Each of a chuck's three sliding jaws moves 2.2 mm either way along a radial guideway 40 mm wide and 59 deep, with side slots 62 across from 24 to 41 deep; depths are from the chuck's front face, radii from its axis, at mid-stroke. A plunger drives it by a T-groove 28 x 11 mm with a 17 mm throat through 11 mm lips, its floor at radius 19 and depth 23, running outward at 10° to the rear; a cover 10 thick is open from radius 50.5, and an M20 safety screw at radius 75 stands up from the guideway floor to depth 42.5. In front it carries a top jaw by 1.5 mm x 60° serrations, a groove at radius 80.5, and a T-nut with a 15.96 mm neck and a foot 22 x 8.5 mm, 50 long; grip is 36 kN, hook load 54 kN, the rim is at 127, grease comes each shift through an M6 nipple, and 4,500 a year are needed.

Rails, hook and teeth all wear under load, so the jaw is a 20MnCr5 forging, milled, case-hardened and ground. Reliefs beside the rails let the wheel clear.

The body is 39.96 mm wide and the rails 16.96 thick, each with 0.04 mm play. The hook's head is 27 x 10.96 mm on a 16 mm neck, with 1 mm lead-ins so that the plunger finds it.

Inside radius 56.5 the front drops to a step 10.2 mm deep, which slides 0.2 mm under the cover and keeps chips out. The T-slot ends blind at radius 45.5, so it opens no way round that step.

A hollow 32 mm wide in the back saves mass that would pull outward at speed. Its inner wall, at radius 62.5, clears the safety screw by 0.3 mm when open and catches it if the hook breaks.

The nipple sits sunk in the outer end. A 5 mm drilling feeds grooves on both faces of each rail and across the hook. The cross drillings to the rails come out at the rail tips, where M4 x 4 set screws, glued in, must plug them.

CAD program (build123d, mm):

```python
"""Master jaw."""

from math import cos, radians, sin, tan
from build123d import *

PLAY = 0.04  # sliding fits
GAP = 0.5  # faces that only clear each other
LEAD_IN = 1  # chamfers at the hook's rear end and the rails' inner ends
POINT = 140  # drill points
PITCH = {4: 0.7, 6: 1, 8: 1.25, 10: 1.5, 12: 1.75, 16: 2, 20: 2.5}  # ISO coarse threads
STROKE, WEDGE_ANGLE = 25, 10
RATIO = tan(radians(WEDGE_ANGLE))
JAW_STROKE = STROKE * RATIO
WEDGE_R = 19  # groove floor at the plunger's front
WEDGE_W, WEDGE_H, THROAT_W, LIP_H = 28, 11, 17, 11  # T-groove
BODY_D = 254
BODY_H = 89
BORE_D = 100
UNDERCUT_W, UNDERCUT_H = 3, 0.3  # grinding reliefs
WAY_W, WAY_H = 40, 59
RAIL_W, RAIL_Z, RAIL_H = 62, -24, 17
STOP_D = 20
STOP_R = 75
COVER_H = 10
TOOTH_PITCH, TOOTH_ANGLE, TOOTH_DEPTH = 1.5, 60, 1.1
TOOTH_SLOPE = tan(radians(TOOTH_ANGLE / 2))
KEY_W = 16
NOSE_R = 15.5
NUT_X = 65  # from the top jaw's nose to the middle of the T-nut
MASTER_IN, MASTER_OUT, MASTER_TOP = 56.5, BODY_D / 2 - JAW_STROKE / 2, 5
MASTER_BACK = GAP - WAY_H
RAIL_FRONT, RAIL_BACK, RAIL_TIP = RAIL_Z - PLAY / 2, RAIL_Z - RAIL_H + PLAY / 2, RAIL_W / 2 - GAP
STEP_Z = -COVER_H - 0.2  # slides close under the cover and shuts the wedge chamber
RUNOUT_L, RUNOUT_W = 11, 32  # blind end of the T-slot
RUNOUT_X = MASTER_IN - RUNOUT_L / 2
TEE_W, TEE_Z, TEE_H = 23, -11, 9
TEE_FLOOR = -22  # the T-slot's floor is stepped, not bevelled
NIPPLE_Z, NIPPLE_CBORE, NIPPLE_SEAT = -33, 16, 112
NIPPLE_TAP = 6
NIPPLE_TAP_L = 8
GREASE_D, GREASE_X = 5, 66  # the grease way, and where it turns square to the hook
CROSS_X = 84
CROSS_TAP = 4
CROSS_TAP_L = 5.2
RAIL_PORT_D, RAIL_PORT_Y, HOOK_PORT_D, HOOK_PORT_Y = 3, 23.5, 2, 10.75  # outlets in the loaded faces
GROOVE_R, GROOVE_DEPTH, GROOVE_L = 2.5, 0.7, 50  # blind grease grooves
HOLLOW_W, HOLLOW_CORNER, HOLLOW_WALL = 32, 6.5, 2.5  # lightens the master jaw from behind
HOLLOW_IN = STOP_R - STOP_D / 2 - 2.5  # just clears the stop bolt when the chuck is open
HOLLOW_STEPS = ((120, NIPPLE_Z - NIPPLE_CBORE / 2 - HOLLOW_WALL),  # outer end and floor
                (NIPPLE_SEAT - HOLLOW_WALL, NIPPLE_Z - GREASE_D / 2 - HOLLOW_WALL))
MASTER_GROOVES = [NOSE_R + NUT_X + TOOTH_PITCH * i for i in range(-16, 30)]
PLUNGER_Z = -COVER_H - GAP - STROKE / 2  # never reaches the cover
UP = (Align.CENTER, Align.CENTER, Align.MIN)
ABOVE = (Align.CENTER, Align.MIN)
BELOW = (Align.CENTER, Align.MAX)


def wedge_plane(z):
    """Square to a T-groove whose mouth lies at height z: x across it, y outward from its floor."""
    slope = radians(WEDGE_ANGLE)
    return Plane((WEDGE_R, 0, z), x_dir=(0, 1, 0), z_dir=(sin(slope), 0, -cos(slope)))


def hook_face():
    """On the hook's face, where the grease way comes out: x across the hook, z out of it."""
    wedge, bend = wedge_plane(PLUNGER_Z), Vector(GREASE_X, 0, NIPPLE_Z)
    face = Plane(wedge.origin, x_dir=wedge.x_dir, z_dir=-wedge.y_dir).offset(-PLAY / 2)
    return face.shift_origin(bend.project_to_plane(face)).location


def grease_groove(length):
    """A round-bottomed groove along x, sunk down from the origin."""
    with BuildPart() as groove:
        with BuildSketch(Plane.XY.offset(GROOVE_R - GROOVE_DEPTH)):
            SlotCenterToCenter(length, 2 * GROOVE_R)
            split(bisect_by=Plane.XZ)
        revolve(axis=Axis((0, 0, GROOVE_R - GROOVE_DEPTH), (1, 0, 0)))
    return groove.part


def drilling(d, depth):
    """A drilled hole with its point, down from the origin."""
    with BuildPart() as hole:
        with BuildSketch(Plane.XZ):
            Polygon((0, 0), (0, -depth - d / 2 / tan(radians(POINT / 2))), (d / 2, -depth), (d / 2, 0), align=None)
        revolve(axis=Axis.Z)
    return hole.part


def serration(grooves, z, way):
    """V-grooves across a jaw's face at height z, sunk up (1) or down (-1)."""
    half = TOOTH_DEPTH * TOOTH_SLOPE
    with BuildPart() as vees:
        with BuildSketch(Plane.XZ):
            with Locations([(x, z) for x in grooves]):
                Polygon((-way * half, 0), (way * half, 0), (0, way * TOOTH_DEPTH), align=None)
        extrude(amount=WAY_W, both=True)
    return vees.part


wedge, hook = wedge_plane(PLUNGER_Z), hook_face()
rail_groove, hook_groove = grease_groove(GROOVE_L), grease_groove(2 * HOOK_PORT_Y)
with BuildPart() as jaw:
    with BuildSketch(Plane.YZ):
        with Locations((0, MASTER_TOP)):
            Rectangle(WAY_W - PLAY, MASTER_TOP - MASTER_BACK, align=BELOW)
        with Locations((0, RAIL_Z - RAIL_H / 2)):
            with GridLocations(WAY_W, 0, 2, 1):
                Rectangle(2 * UNDERCUT_H, RAIL_H + 2 * UNDERCUT_W, mode=Mode.SUBTRACT)
            Rectangle(2 * RAIL_TIP, RAIL_H - PLAY)
    extrude(amount=BODY_D / 2)
    # The outer end lies flush with the rim when the chuck is open
    with Locations((MASTER_OUT - BODY_D / 2, 0)):
        Cylinder(BODY_D / 2, 2 * BODY_H, rotation=(0, 0, 180), mode=Mode.INTERSECT)
    # Step that runs under the cover
    with Locations((0, 0, STEP_Z)):
        Box(2 * MASTER_IN, RAIL_W, WAY_H, align=UP, mode=Mode.SUBTRACT)
    # T-slot, walled off from the wedge chamber
    with BuildSketch(Plane.YZ.offset(RUNOUT_X)):
        with Locations((0, TEE_FLOOR)):
            Rectangle(KEY_W, MASTER_TOP - TEE_FLOOR, align=ABOVE)
        with Locations((0, TEE_Z)):
            Rectangle(TEE_W, TEE_H, align=BELOW)
    extrude(amount=BODY_D / 2, mode=Mode.SUBTRACT)
    with BuildSketch(Plane.XY.offset(TEE_FLOOR)):
        with Locations((RUNOUT_X, 0)):
            SlotOverall(RUNOUT_W, RUNOUT_L, rotation=90)
    extrude(amount=STEP_Z - TEE_FLOOR, mode=Mode.SUBTRACT)
    # Sloping T-hook
    with BuildSketch(wedge):
        with Locations((0, WEDGE_H + LIP_H + GAP)):
            Rectangle(BORE_D, BORE_D, align=BELOW)
        with Locations((0, WEDGE_H / 2)):
            Rectangle(WEDGE_W - 2 * GAP, WEDGE_H - PLAY, mode=Mode.SUBTRACT)
            Rectangle(THROAT_W - 2 * GAP, WEDGE_H + LIP_H, align=ABOVE, mode=Mode.SUBTRACT)
    extrude(amount=BODY_H, both=True, mode=Mode.SUBTRACT)
    # Lead-ins at the hook's rear end and the rails' inner ends
    across = jaw.edges().filter_by(Axis.Y).filter_by_position(Axis.X, 0, BORE_D / 2)
    chamfer(across.group_by(Axis.Z)[0].sort_by(Axis.X)[:3] + [e for e in across if abs(e.center().Y) > WAY_W / 2], LEAD_IN)
    # Hollow back, whose inner wall the stop bolt catches
    for end, floor in HOLLOW_STEPS:
        with BuildSketch(Plane.XY.offset(floor)):
            with Locations(((HOLLOW_IN + end) / 2, 0)):
                RectangleRounded(end - HOLLOW_IN, HOLLOW_W, HOLLOW_CORNER)
        extrude(amount=MASTER_BACK - floor, mode=Mode.SUBTRACT)
    # Nipple seat and grease way
    with Locations(Pos(NIPPLE_SEAT, 0, NIPPLE_Z) * Rot(0, 90, 0)):
        Cylinder(NIPPLE_CBORE / 2, BODY_D / 2 - NIPPLE_SEAT, align=UP, mode=Mode.SUBTRACT)
        Hole(NIPPLE_TAP / 2, NIPPLE_TAP_L)
        add(drilling(GREASE_D, NIPPLE_SEAT - GREASE_X), mode=Mode.SUBTRACT)
    # Grease comes out in grooves on the front and back of each rail
    for side in (-1, 1):
        with Locations(Pos(CROSS_X, side * RAIL_TIP, NIPPLE_Z) * Rot(-side * 90, 0, 0)):
            CounterBoreHole((CROSS_TAP - PITCH[CROSS_TAP]) / 2, CROSS_TAP / 2, CROSS_TAP_L, RAIL_TIP)
        with Locations((CROSS_X, side * RAIL_PORT_Y)):
            Hole(RAIL_PORT_D / 2)
            with Locations(Pos(0, 0, RAIL_FRONT), Pos(0, 0, RAIL_BACK) * Rot(180, 0, 0)):
                add(rail_groove, mode=Mode.SUBTRACT)
    # It also crosses the hook's face and passes through its head to the wedge lips
    with Locations(hook):
        add(drilling(GREASE_D, (hook.position - (GREASE_X, 0, NIPPLE_Z)).length), mode=Mode.SUBTRACT)
        add(hook_groove, mode=Mode.SUBTRACT)
        with GridLocations(2 * HOOK_PORT_Y, 0, 2, 1):
            Hole(HOOK_PORT_D / 2, WEDGE_H)
    add(serration(MASTER_GROOVES, MASTER_TOP, -1), mode=Mode.SUBTRACT)

result = jaw.part
```
